A robot's floor stand has a square post and a wide top plate. This part lies between them, spreads the load and lengthens the bolt threads.

1. Below, centred: a 65 mm square post with 10 mm corner radii, welded all round.
2. Above, centred: a 200 mm square plate, 9 mm thick, welded to this part along its edge.
3. Four M8 bolts on a 170 mm circle, at 45° to the post's sides, pass through threads in the top plate and end 18 mm below its upper face. They need about twice their diameter of thread in all.
4. In a brake stop one bolt pulls with 6.8 kN.
5. The edge weld needs a ledge of top plate all round.

Yearly need: 3,000.

The bolts want about 16 mm of thread and the top plate gives 9. An 8 mm plate brings it to 17, and the bolt ends show by 1 mm below.

The bolts stand 60.1 mm from each centre line. A 140 mm square leaves 5.9 mm of steel outside each thread, and 30 mm of the top plate shows all round as a ledge for the weld. The 10 mm corner radius runs nearly concentric with the thread, so the margin holds round the corner too.

Between bolt and post corner is a lever of 43 mm, so 6.8 kN bends the two plates with 292 N m. Spread over some 86 mm, their 9 and 8 mm thicknesses give 86 × (9³ + 8³) / 12 = 8,894 mm⁴ and 148 MPa in the thicker one, under two thirds of what S235 bears.

It is a flat laser-cut blank, welded on before it has its four threads. These are then drilled 6.8 mm and tapped M8 through both plates in one pass: cut separately, the two threads would not meet in step, and the bolts would jam where the plates join.

The model, in FreeCAD:

```python
"""Head plate."""

import FreeCAD as App
import Part
from FreeCAD import Vector
import math

BASE_PCD = 170
BASE_M = 8
BASE_BOLTS_AT = (45, 135, 225, 315)
HEAD_PLATE = 140
HEAD_PLATE_T = 8
HEAD_PLATE_R = 10


def polar(pcd, angles, z=0):
    return [
        Vector(pcd / 2 * math.cos(math.radians(a)), pcd / 2 * math.sin(math.radians(a)), z)
        for a in angles
    ]


plate = Part.makeBox(
    HEAD_PLATE, HEAD_PLATE, HEAD_PLATE_T, Vector(-HEAD_PLATE / 2, -HEAD_PLATE / 2, 0)
)
corners = [
    e for e in plate.Edges
    if abs(e.Vertexes[0].Z - e.Vertexes[-1].Z) > HEAD_PLATE_T / 2
]
plate = plate.makeFillet(HEAD_PLATE_R, corners)
holes = [
    Part.makeCylinder(BASE_M / 2, HEAD_PLATE_T + 2, p)
    for p in polar(BASE_PCD, BASE_BOLTS_AT, -1)
]
plate = plate.cut(holes)

result = plate
Part.show(result)
```
